Four of these carry a 12.8 kg plate shaker and up to 4 kg of load, about 40 N each, and hold it in place on a smooth bench while up to 10 N turns sideways at 1,200 rpm; the shaker must not ring on them near that speed, 20 Hz. Measured up from the bench, the case floor lies at 18 mm and has an 11.5 mm hole, through which a 10 mm sleeve comes down from the iron base to 11 mm, ending in a 15 × 1 mm washer and an M5 screw head 3.7 mm high; the part has to press the floor up against the base. It may reach 27 mm from the screw's axis (a case screw with a 6.6 mm head goes in from below 30.4 mm away), is wiped with water, detergent and 70% ethanol at 5 to 40 °C, and is needed 12,000 times a year.

Grip and stiffness matter most here. The sideways pull needs a friction coefficient of only 10 / 126 = 0.08 under the unloaded shaker, which rubber on a smooth bench should exceed easily. I mould the foot in NBR of about 70 Shore A and keep it nearly solid, so that the shaker rings well above 20 Hz; I estimate 32 Hz, still to be tested.

The web under the case floor is 8.5 mm thick. The sleeve leaves it 18 − 11 = 7 mm, so the tightened screw squeezes it by 18% and no further, and that squeeze holds the floor against the base. The 9.7 mm hole grips the 10 mm sleeve.

A 17 mm recess takes the washer and keeps the screw head 6.3 mm off the bench. It widens to 18 mm at the bottom to release the core. The ring that stands on the bench is 52 mm across and has 1,870 mm², so 40 N presses it with only 0.02 MPa.

The part in FreeCAD (millimetres):

```python
"""Foot."""

import math

import FreeCAD as App
import Part
from FreeCAD import Vector

BOTTOM = 18
FOOT_D, FOOT_TOP_D = 52, 45
FOOT_WEB, FOOT_BORE = 8.5, 17  # nearly solid, 70 Shore A: the shaker rings on its feet near 32 Hz, well above 1200 rpm
SLEEVE_D = 10

outer, top, seat, hole = FOOT_D / 2, FOOT_TOP_D / 2, BOTTOM - FOOT_WEB, 0.97 * SLEEVE_D / 2

points = [
    Vector(x, 0, z)
    for x, z in (
        (top, BOTTOM),
        (hole, BOTTOM),
        (hole, seat),
        (FOOT_BORE / 2, seat),
        (FOOT_BORE / 2 + 0.5, 0),
        (outer, 0),
        (outer, 1.5),
    )
]

# the flank bulges outward with a radius of 40
start, end = points[-1], points[0]
chord = end - start
bulge = 40 - math.sqrt(40**2 - (chord.Length / 2) ** 2)
outward = Vector(chord.z, 0, -chord.x).normalize()
middle = (start + end) * 0.5 + outward * bulge

edges = [Part.LineSegment(a, b).toShape() for a, b in zip(points, points[1:])]
edges.append(Part.Arc(start, middle, end).toShape())
section = Part.Face(Part.Wire(edges))
foot = section.revolve(Vector(0, 0, 0), Vector(0, 0, 1), 360)

bore_edge = [
    e
    for e in foot.Edges
    if isinstance(e.Curve, Part.Circle)
    and abs(e.Curve.Radius - FOOT_BORE / 2) < 1e-4
    and abs(e.Curve.Center.z - seat) < 1e-4
]
foot = foot.makeFillet(0.8, bore_edge)

result = foot
Part.show(result)
```
